A condenser inside a laboratory cabinet must draw room air through slots in the side wall, not warm air from the cabinet. Two identical pieces bridge the space between wall and condenser, each closing one side and half the top.

Datum: cabinet floor, on the condenser's vertical centreline.

- Condenser core: 200 mm wide, top 235 mm above the floor, front face 56 mm from the wall's inner face.
- The wall is painted 2 mm steel.
- Mains cables run along the wall and cross under the sides, up to 37 mm above the floor.
- Load: fan suction only. The pieces must not touch the core's fins.
- 600 pieces a year.

Each piece is an angle with a single bend: a top leg reaching to the centreline and a side leg down the flank of the core. Turned half round, the same piece makes the other side, so one blank serves both.

The inner faces lie 100 mm from the centreline and 235 mm above the floor, in line with the core's edges. The piece is 54 mm long, which leaves 2 mm to the fins. The side leg stops 40 mm above the floor, so the cables pass underneath without a notch or grommet; a little cabinet air gets in there, which I accept.

Suction asks almost nothing of the sheet. I take 2 mm DC01 because it matches the wall, to which the duct is stitch welded before both are powder coated. It is laser cut and folded.

CAD program (CadQuery, mm):

```python
"""Air duct."""

import cadquery as cq

T = 2
CONDENSER_W = 200
CONDENSER_H = 235
DUCT_L = 54

side, top = CONDENSER_W / 2, CONDENSER_H

# Section of folded sheet; the inside radius is one thickness.
result = (
    cq.Workplane("XZ")
    .moveTo(0, top)
    .lineTo(side - T, top)
    .tangentArcPoint((T, -T))
    .lineTo(side, 40)
    .lineTo(side + T, 40)
    .lineTo(side + T, top - T)
    .tangentArcPoint((-2 * T, 2 * T))
    .lineTo(0, top + T)
    .close()
    .extrude(DUCT_L / 2, both=True)
)
```
